A motor shaft carries an optical disc that a reader chip watches. Design the part that holds the disc on the shaft. Heights are from the shaft's end, positive away from the motor.

- Shaft: steel, 30 mm, 3,030 rpm; a bearing ring of 27 mm outside sits flush in its end. Two opposite flats, 29.1 mm apart, run up to that end.
- Disc: 46 mm outside, 33 mm bore, 0.6 mm thick. Its underside must lie at z = −1 and run true.
- Reader: its face is at z = 0.5, from 18 mm outward. The circuit board's underside is at z = 2.
- A circlip on the shaft reaches up to z = −4.8.
- The disc's height must come right without measuring at assembly.
- It has to come off again for brake service, with the shaft unharmed.
- The joint warms up in work.
- 9,000 a year.

There are under 7 mm between circlip and board, too little for a clamp, so the hub is bonded on over 4 mm of shaft. The shaft's two flats leave 84% of its girth to carry the bond. A lip at its top rests on the shaft's end and sets the disc's height: the disc's seat is turned 1 mm below that lip's underside, in the same chucking, so nobody measures anything. A 32.96 mm spigot centres the disc.

Steel grows with the shaft, so warmth does not load the bond; aluminium would grow about twice as much. Free-cutting steel is quick to turn and part off the bar, and blackening is enough in a closed housing.

For service the hub is warmed and pulled. The brim under the disc is 37 mm across, 4 mm more than the neck below it, which gives a puller a 2 mm edge. The top ends 1 mm under the board, and the bottom stops 0.8 mm over the circlip.

The model, in CadQuery:

```python
"""Large encoder hub. z is counted from the module's output face: the shaft's end, the brief's zero, lies at z = 99."""

import cadquery as cq

FIT = 0.02  # play a side on gear seats and bonded seats
EDGE = 0.3

# Motor shaft, bearings and lip seal
SHAFT_R = 15
STEADY_R = 13.5
# Inside of the housing
DECK = 81
# Board, wire plate and cap on their standoffs
LOW_POST = 20
BOARD_Z = DECK + LOW_POST
# Brake stack and encoders
DISC_Z, DISC_BORE_R = BOARD_Z - 3, SHAFT_R + 1.5
SHAFT_TOP = DISC_Z + 1


def encoder_hub_section():
    """Steel, so that it grows as the shaft does. It is bonded on with its lip on the shaft's end, which sets the disc's gap; warmed, it is pulled off by the brim."""
    bore, neck, brim, spigot, lip = SHAFT_R + FIT, SHAFT_R + 1.5, SHAFT_R + 3.5, DISC_BORE_R - FIT, STEADY_R - 0.5
    bottom, brim_z, top, root = DISC_Z - 3, DISC_Z - 1.5, SHAFT_TOP + 1, 0.4
    return (
        cq.Workplane("XZ")
        .moveTo(bore + EDGE, bottom)
        .lineTo(neck - EDGE, bottom)
        .lineTo(neck, bottom + EDGE)
        .lineTo(neck, brim_z - root)
        .tangentArcPoint((neck + root, brim_z), relative=False)
        .lineTo(brim, brim_z)
        .lineTo(brim, DISC_Z)
        .lineTo(spigot, DISC_Z)
        .lineTo(spigot, top - EDGE)
        .lineTo(spigot - EDGE, top)
        .lineTo(lip, top)
        .lineTo(lip, SHAFT_TOP)
        .lineTo(bore, SHAFT_TOP)
        .lineTo(bore, bottom + EDGE)
        .close()
    )


half = encoder_hub_section()

result = half.revolve(360, (0, 0, 0), (0, 1, 0))
```
